A desk column's middle tube is moved by two rods that stand on a plastic connector deep inside it. Design the rod; 40,000 a year. Zero is the connector's upper face, on the rod's own axis, 24 mm from the column's.

- The connector is 4 mm thick, and an M4 x 12 screw comes up through it.
- At 455 mm a 4 mm slotted spring pin (ISO 8752), 4.4 to 4.6 mm across before it is driven in, crosses the rod. It grips in the tube's walls and has to slide through the rod freely, as nothing can back the rod up when the pin is driven in.
- A plastic yoke, open to the rod and bored to suit it, ends at 461 mm. Another 10 mm above that is free.
- A square nut passes 7 mm from the rod's axis on one side; a tube wall lies 8.5 mm away on the other.
- Glide drag pushes or pulls each rod with 225 N at worst.
- It is never seen, and stays dry.

At 461 mm long, the rod must first of all not buckle. In aluminium, 8 mm round bar carries about 660 N over the 455 mm up to the pin, nearly three times the load. A 6 mm bar would buckle at about 210 N, below the 225 N asked. Steel isn't needed, and would weigh three times as much in a piece that is lifted on every move.

The material is 6061-T6, sawn from stock bar so that the top ends flush with the yoke. It needs no coating. The 8 mm bar passes the nut with 3 mm to spare and the tube's wall with 4.5.

The foot is tapped M4, 12 mm deep; the screw uses 8 of that. The cross hole is 4.8 mm. At 4.2 mm it would be too tight: past the tube's first wall the pin springs open again, to as much as 4.6 mm, and would have to be forced through the rod. The 4.8 mm hole leaves 1.6 mm of metal on each side, where 225 N makes only about 16 MPa. The yoke's designer is asked to bore its pin holes to 4.8 mm too.

CAD program (OpenSCAD, mm):

```openscad
// Tie rod.

$fn = 96;

FOOT = [60, 20, 2.5, 4];  // width, height, wall, corner radius
FOOT_Z = 13;
FOOT_TOP = FOOT_Z + FOOT[1];
RAISED = 10;
STEP = 2;
MIDDLE = [44, 74, 491];
MIDDLE_Z = FOOT_TOP + STEP + RAISED;
BOTTOM_T = 6;
TENON_L = 5.5;
SHOULDER_T = 3;
SOLID_Z = FOOT_TOP + BOTTOM_T - TENON_L;
SOLID_THREAD = TENON_L + SHOULDER_T;
TURNING_Z = SOLID_Z + SOLID_THREAD + RAISED;
YOKE_PIN = [4, 45];
CONNECTOR_T = 4;
CONNECTOR_Z = 19;
PLAY = 0.2;
ROD_D = 8;
ROD_TAP = 12;
YOKE_PIN_Z = 6;
YOKE_PIN_HOLE = YOKE_PIN[0] + 0.6 + PLAY;  // the spring pins open by up to 0.6 and pass freely through yoke and rods; they grip in both walls of the middle tube
YOKE_Z = MIDDLE_Z + MIDDLE[2];
ROD_Z = TURNING_Z + CONNECTOR_Z + CONNECTOR_T;
ROD_L = YOKE_Z - ROD_Z;

eps = 0.01;

module pin_hole() {
    translate([0, 0, ROD_L - YOKE_PIN_Z])
        rotate([0, 90, 0])
            cylinder(d = YOKE_PIN_HOLE, h = 2 * ROD_D, center = true);
}

module rod() {
    difference() {
        cylinder(d = ROD_D, h = ROD_L);
        translate([0, 0, -eps])
            cylinder(d = 4, h = ROD_TAP + eps);  // M4
        pin_hole();
    }
}

rod();
```
